This is the housing that tilts in a robot's wrist fork and carries the last rotary drive. Datum: the wrist centre, with y along the tilt axis and x toward the tool.

- Fork: bosses 140 mm across face the part at y = ±47 and widen to 152 at the cheeks, which stand at y = ±73.
- Tilt reducer: its 96 mm output bears at y = +33, with nine M8 threads 30° apart on a 76 mm circle and, in the middle of the gap that they leave, an 8 mm pin at 40 mm radius. Its 113 mm case starts 3 mm further out.
- Other side: an 80 × 100 × 10 bearing from y = -25 to -35, then a 90 × 110 × 8 seal.
- Tool reducer: its flange seats at x = 101, with a 113 mm pilot 14 mm long and twelve M5 screws on a 123 mm circle.
- Its input bearing, 25 × 47 × 12, starts at x = 56 and takes 200 N of thrust away from the greased mitre gears at the centre.

The tilt torque peaks at 610 N m. Make 800 a year, sealed to IP65.

Two crossed cylinders follow from the two drives. A 138 mm barrel, 88 mm long, lies on the tilt axis and clears the fork's bosses by 3 mm a side. The nose leaves it through an 84 mm neck and widens to 138 mm only beyond the bosses' edge.

The cored interior and the volume point to sand-cast A356, light at the end of a long arm. One core has three prints, through the two sides and the nose, and the seats of drives and bearings are then milled through those openings.

A 9 mm wall carries the tilt output on nine M8 screws, with a 2 mm recess to centre it. Opposite, the bearing seat is bored 0.02 mm tight and the seal sits in front of it. In the nose, the small bearing slides in against a shoulder, and a 49.5 mm groove takes a circlip behind it. That leaves 0.1 mm of end play, so the thrust can shift the mitre gear no further. A grease nipple's port and a plug at the back serve the gear room, and a notch on the barrel marks zero.

CAD program (CadQuery, mm):

```python
"""Tilting body. The origin is the wrist centre, but here the tool lies toward -x."""

import math
import cadquery as cq

STOCK = 3
LEAD_IN = 0.8
TIGHT = 0.02
FREE = 0.02
PITCH = {5: 0.8}
CLEARANCE = {8: 9}
WASHER = {8: (8.4, 16, 1.6)}  # ISO 7089
SEALS = {"J5": (90, 110, 8)}
BEARINGS = {"6005": (25, 47, 12), "6816": (80, 100, 10)}


class CORD:
    """O-ring under the tool reducer's pilot, whose pocket is deeper by this depth."""
    depth = 1.5


class MARK:
    """Notches on both sides of a joint: a 6 mm key drops into both at its zero."""
    wide = 6
    deep = 2
    long = 4


class WRIST_REDUCER:
    output = 96
    case = 113
    length = 50
    flange = (133, 26, 36)
    case_spots = (123 / 2, 15, 360, 12)  # radius, start, span, count
    output_spots = (76 / 2, -120, 240, 9)
    dowel_spot = (40, 0)


class DOWEL:
    """Each is shut in between blind holes."""
    d = 8
    seat = 8
    short = 14


class MITRE:
    mount = 36


class BORE_CLIP:
    """DIN 472, 47 x 1.75."""
    t = 1.75
    groove = (49.5, 1.85)


class TILTING:
    r = 69
    half = 44
    neck = 42
    flare = (73, 85)
    face = 101
    j5_wall = (24, 33)
    room = 94
    bearing = 25
    input_bearing = 56
    end_play = 0.1
    plug = 12
    inlet = (75, 18)


class J5_CASE_SCREWS:
    m = 5
    length = 20
    grip = 10


class J5_OUTPUT_SCREWS:
    m = 8
    grip = 9 + WASHER[8][2]


class NIPPLE:
    d = 6
    pitch = 1
    deep = 5.5


J6_POCKET = WRIST_REDUCER.length - WRIST_REDUCER.flange[2] + CORD.depth
J6_BEARING_BACK = TILTING.input_bearing + BEARINGS["6005"][2]  # from the wrist centre to the 6005's face on the reducer's side
BORE_CLIP_FLANK = -J6_BEARING_BACK - BORE_CLIP.t  # the side of the groove that takes the thrust


def tilting_body_skin():
    t = TILTING
    low, high = -(t.flare[0] - 1), -(t.flare[1] - 6)
    hub = cq.Workplane("XZ", origin=(0, t.half, 0)).circle(t.r).extrude(2 * t.half)
    nose = (
        cq.Workplane("XZ")
        .polyline([(-20, 0), (-20, t.neck), (low, t.neck), (high, t.r), (-t.face, t.r), (-t.face, 0)])
        .close()
        .revolve(360, (0, 0), (1, 0))
    )
    nose = nose.edges("%CIRCLE").filter(lambda e: abs(e.Center().x - low) < 0.1).fillet(3)
    nose = nose.edges("%CIRCLE").filter(lambda e: abs(e.Center().x - high) < 0.1).fillet(8)
    # boss of the grease plug
    boss = (
        cq.Workplane("XZ")
        .polyline([(t.r - 10, 0), (t.r - 10, t.plug + 2), (t.r + STOCK, t.plug), (t.r + STOCK, 0)])
        .close()
        .revolve(360, (0, 0), (1, 0))
    )
    return hub.union(nose).union(boss)


def j5_bores():
    """The stepped bores along y, for the bearing and seal on one side and the reducer on the other."""
    t = TILTING
    inner, outer = t.j5_wall
    seal, seal_deep = SEALS["J5"][1] / 2, SEALS["J5"][2]
    bearing = (BEARINGS["6816"][1] - TIGHT) / 2
    case, output = WRIST_REDUCER.case / 2 + 1, WRIST_REDUCER.output / 2
    return (
        cq.Workplane("XY")
        .polyline([
            (0, -t.half), (seal + LEAD_IN, -t.half), (seal, -t.half + LEAD_IN), (seal, -t.half + seal_deep),
            (bearing, -t.half + seal_deep), (bearing, -t.bearing), (t.room / 2, -t.bearing), (t.room / 2, inner),
            (20, inner), (20, outer), (output, outer), (output, outer + 2), (case, outer + 2),
            (case, t.half - LEAD_IN), (case + LEAD_IN, t.half), (0, t.half),
        ])
        .close()
        .revolve(360, (0, 0), (0, 1))
    )


def j6_bores():
    """The stepped bores along x, for the tool reducer, its input bearing and the clip."""
    t = TILTING
    case, bearing = WRIST_REDUCER.case / 2, (BEARINGS["6005"][1] + FREE) / 2
    clip, clip_wide = BORE_CLIP.groove[0] / 2, BORE_CLIP.groove[1]
    shoulder = (BEARINGS["6005"][1] - 3) / 2
    pocket, seat = -t.face + J6_POCKET, -t.input_bearing + t.end_play
    return (
        cq.Workplane("XZ")
        .polyline([
            (-t.face, 0), (-t.face, case + LEAD_IN), (-t.face + LEAD_IN, case), (pocket, case),
            (pocket, bearing + LEAD_IN), (pocket + LEAD_IN, bearing),
            (BORE_CLIP_FLANK, bearing), (BORE_CLIP_FLANK, clip),
            (BORE_CLIP_FLANK + clip_wide, clip), (BORE_CLIP_FLANK + clip_wide, bearing),
            (seat, bearing), (seat, shoulder), (-MITRE.mount, shoulder), (-MITRE.mount, 0),
        ])
        .close()
        .revolve(360, (0, 0), (1, 0))
    )


def tap_drill(m):
    return round(m - PITCH[m] + 0.001, 1)


def tapped(screws):
    """A blind thread along +z, with the drill's run-out and point."""
    r, core = screws.m / 2, tap_drill(screws.m) / 2
    thread = math.ceil(screws.length - screws.grip + 1.6 * PITCH[screws.m])
    drilled = thread + 2 * PITCH[screws.m]
    return (
        cq.Workplane("XZ")
        .polyline([(0, 0), (r, 0), (r, thread), (core, thread), (core, drilled), (0, drilled + 0.6 * core)])
        .close()
        .revolve(360, (0, 0), (0, 1))
        .val()
    )


def grease_port(plane, fitting, depth):
    """The fitting's thread and the passage behind it."""
    passage = cq.Workplane(plane).circle((fitting.d - fitting.pitch) / 2).extrude(-depth)
    thread = cq.Workplane(plane).workplane(offset=1).circle(fitting.d / 2).extrude(-(fitting.deep + 2 + 1))
    return passage.union(thread)


def make_tilting_body():
    t = TILTING
    wall = t.r - t.room / 2 + 1
    body = tilting_body_skin().cut(j5_bores()).cut(j6_bores())

    j5_output = cq.Workplane("XZ", origin=(0, t.j5_wall[1], 0))
    output_holes = (
        j5_output.polarArray(*WRIST_REDUCER.output_spots)
        .circle(CLEARANCE[J5_OUTPUT_SCREWS.m] / 2)
        .extrude(J5_OUTPUT_SCREWS.grip)
    )
    dowel_hole = (
        cq.Workplane("XZ", origin=(0, t.j5_wall[1], 0))
        .center(-WRIST_REDUCER.dowel_spot[0], 0)
        .circle(DOWEL.d / 2)
        .extrude(DOWEL.short - DOWEL.seat + 0.5)
    )
    body = body.cut(output_holes).cut(dowel_hole)

    thread = tapped(J5_CASE_SCREWS)
    case_holes = (
        cq.Workplane("YZ", origin=(-t.face, 0, 0))
        .polarArray(*WRIST_REDUCER.case_spots)
        .eachpoint(lambda loc: thread.moved(loc), True)
    )
    body = body.cut(case_holes)

    # grease plug
    plug_face = cq.Workplane("YZ", origin=(t.r, 0, 0)).circle(1.5 * t.plug).extrude(2 * STOCK)
    plug_hole = cq.Workplane("YZ", origin=(t.r, 0, 0)).circle(t.plug / 2).extrude(-wall)
    body = body.cut(plug_face, clean=False).cut(plug_hole, clean=False)

    # grease nipple
    angle = math.radians(t.inlet[0])
    wrist_inlet = cq.Plane(
        origin=(t.r * math.cos(angle), t.inlet[1], t.r * math.sin(angle)),
        xDir=(0, 1, 0),
        normal=(math.cos(angle), 0, math.sin(angle)),
    )
    body = body.cut(grease_port(wrist_inlet, NIPPLE, wall), clean=False)

    zero_mark = (
        cq.Workplane("XZ", origin=(0, t.half, 0))
        .center(0, t.r)
        .slot2D(2 * MARK.long + MARK.wide, MARK.wide, 90)
        .extrude(MARK.deep)
    )
    return body.cut(zero_mark, clean=False)


result = make_tilting_body()
```
